Between the two halves of an aircraft's all-moving tailplane there is a 2 mm gap, and in it goes the lever that pitches them. All sizes are from the pivot. A flat plate, 32 mm long and 4 mm thick, crosses the gap 51 mm behind the pivot at its height; it is bonded to this part and drives both halves.

The pushrod's ball link is held by an M2 screw 22 mm behind and 36 mm below, with the ball 4.5 mm to the side of the gap's middle. It pushes and pulls 50 N, nearly fore and aft. The tailplane swings ±12°. The fin's sleeve ends 22 mm behind the pivot, and the edge of the lower fin stands 6 mm behind it. 120 a year; no play is allowed.

The gap sets the thickness, so this is a flat 2 mm profile. I cut it from aluminium 6061-T6 sheet.

A slot of 32.2 x 4.2 mm takes the cross plate with 0.1 mm of glue all round. The metal round it is at least 5 mm wide. The lever runs down from there and widens upward from the link's hole. Its weakest section, measured square across, is 13.8 mm wide and 14 mm above the hole: 50 x 14 / 63 = 11 MPa. The ball's offset twists it by 225 N mm, about 13 MPa more in shear.

Its front edge stays 27 mm behind the pivot beside the sleeve. At the hole it comes forward to 17 mm, and at 12° of swing it still passes about 2.7 mm behind the lower fin. Corners are rounded to 3 mm.

The 2.05 mm hole is drilled and reamed, since a cut hole would leave play at the screw.

The part in FreeCAD (millimetres):

```python
"""Tail horn. The centre rib between the tailplane's halves, with the lever that pitches them; drawn in the aircraft's x (forward) and z (up).
The pivot is at x = -944, z = -7."""

import FreeCAD as App
import Part
from FreeCAD import Vector

GLUE = 0.1  # bond line
ROD_HOLE = 2.05
TUBE_Z = -7
HORN_T = 2
HORN_PIN = (-966, -43)
YOKE_X = -995
YOKE_L = 32
YOKE_T = 4
NOTCH_X = -971

(x, z), rear = HORN_PIN, YOKE_X - YOKE_L / 2 - 7
points = [(NOTCH_X, TUBE_Z + 8), (rear, TUBE_Z + 7), (rear, TUBE_Z - 7), (YOKE_X, TUBE_Z - 9), (x - 5, z - 5), (x + 5, z - 5), (x + 5, z + 4), (NOTCH_X, z + 18)]
outline = Part.makePolygon([Vector(px, py, 0) for px, py in points + points[:1]])
piece = Part.Face(outline).extrude(Vector(0, 0, HORN_T))
piece = piece.makeFillet(3, [e for e in piece.Edges if e.BoundBox.ZLength > HORN_T / 2])

slot_l, slot_t = YOKE_L + 2 * GLUE, YOKE_T + 2 * GLUE
slot = Part.makeBox(slot_l, slot_t, HORN_T + 2, Vector(YOKE_X - slot_l / 2, TUBE_Z - slot_t / 2, -1))
pin_hole = Part.makeCylinder(ROD_HOLE / 2, HORN_T + 2, Vector(x, z, -1))

result = piece.cut(slot).cut(pin_hole)
Part.show(result)
```
